A folding drone's front arm swings on an upright pin, and that pin is your part. It also has to keep the hinge together as a unit on the bench, before the unit goes on the aircraft.

Heights are from the underside of the lower hinge plate. The plate is bored 3.14 mm, up to 2.9. The arm's bore, also 3.14 mm, guides the pin from 9.9 to 11.1. Above it lies a bridge with its underside at 11.2, a 3.14 mm pocket up to 12.4, and then 1 mm of roof with a 1.8 mm hole. Below the plate, the frame leaves a recess 4.6 mm across and 1.1 mm deep.

A spring in the arm pushes plate and bridge apart with up to 27 N. Rotor thrust, 1.2 N at 71 mm from the axis, adds about 10 N sideways at the upper end. The arm swings 113 degrees, 5,000 times. 600,000 pins a year.

The pin has to pull plate and bridge together, so it needs a head below and a thread above. At 600,000 a year I cold head it from stainless 304 wire, which resists damp hands and needs no plating.

The shank is 3 mm across and 12.4 mm long, and ends at the floor of the bridge's pocket. The head, 4.4 x 0.9 mm, stays inside the frame's recess. A 0.3 mm chamfer leads the tip through the bores.

The upper end is tapped M1.6, 2.7 mm deep. A 3 mm screw through the bridge's 1 mm roof gets 2 mm of thread, ample for 27 N. The wall round the thread is 0.7 mm. With 10 N acting about 1.3 mm from the pocket's support, bending there is only some 5 MPa.

The pin would turn with the screw, so the head has a slot, 0.6 mm wide and 0.5 deep, for a blade that holds it.

The part in OpenSCAD (millimetres):

```openscad
// Front pivot. Its end is tapped M1.6 for the screw that holds the bridge down; a blade in its slot holds it meanwhile.

$fn = 96;
eps = 0.01;

LEAD_IN = 0.3;  // chamfer where a pin, cam or bearing enters
PIN_D = 3;
PIVOT_HEAD = [4.4, 0.9];  // diameter, height
PIVOT_SLOT = [0.6, 0.5];  // width, depth
SHELF_Z = 35.9;
PIVOT_POCKET = 1.2;
BARREL_Z = [37.2, 47];
BRIDGE_Z = BARREL_Z[1] + 0.1;
FRONT_PIN_L = BRIDGE_Z + PIVOT_POCKET - SHELF_Z;
PIVOT_POINT = LEAD_IN;
PIVOT_TAP = 2.7;
PIVOT_DRILL = 3.4;
TAP_D = 1.6;
TAP_DRILL_16 = 1.25;

// A headed pin, as [r, z]; the shank points to -z.
module pivot_profile(length) {
    head_r = PIVOT_HEAD[0] / 2;
    head_h = PIVOT_HEAD[1];
    r = PIN_D / 2;
    polygon([
        [0, head_h], [head_r, head_h], [head_r, 0], [r, 0],
        [r, PIVOT_POINT - length], [r - PIVOT_POINT, -length], [0, -length]
    ]);
}

// The slot in its head lies along x.
module slotted_pin(length) {
    difference() {
        rotate_extrude() pivot_profile(length);
        translate([0, 0, PIVOT_HEAD[1]])
            cube([2 * PIVOT_HEAD[0], PIVOT_SLOT[0], 2 * PIVOT_SLOT[1]], center = true);
    }
}

// Tapped hole with its drill point, going up from z = 0.
module tapped_hole() {
    rotate_extrude()
        polygon([
            [0, -eps], [TAP_D / 2, -eps], [TAP_D / 2, PIVOT_TAP],
            [TAP_DRILL_16 / 2, PIVOT_TAP], [TAP_DRILL_16 / 2, PIVOT_DRILL],
            [0, PIVOT_DRILL + 0.3 * TAP_DRILL_16]
        ]);
}

difference() {
    slotted_pin(FRONT_PIN_L);
    translate([0, 0, -FRONT_PIN_L]) tapped_hole();
}
```
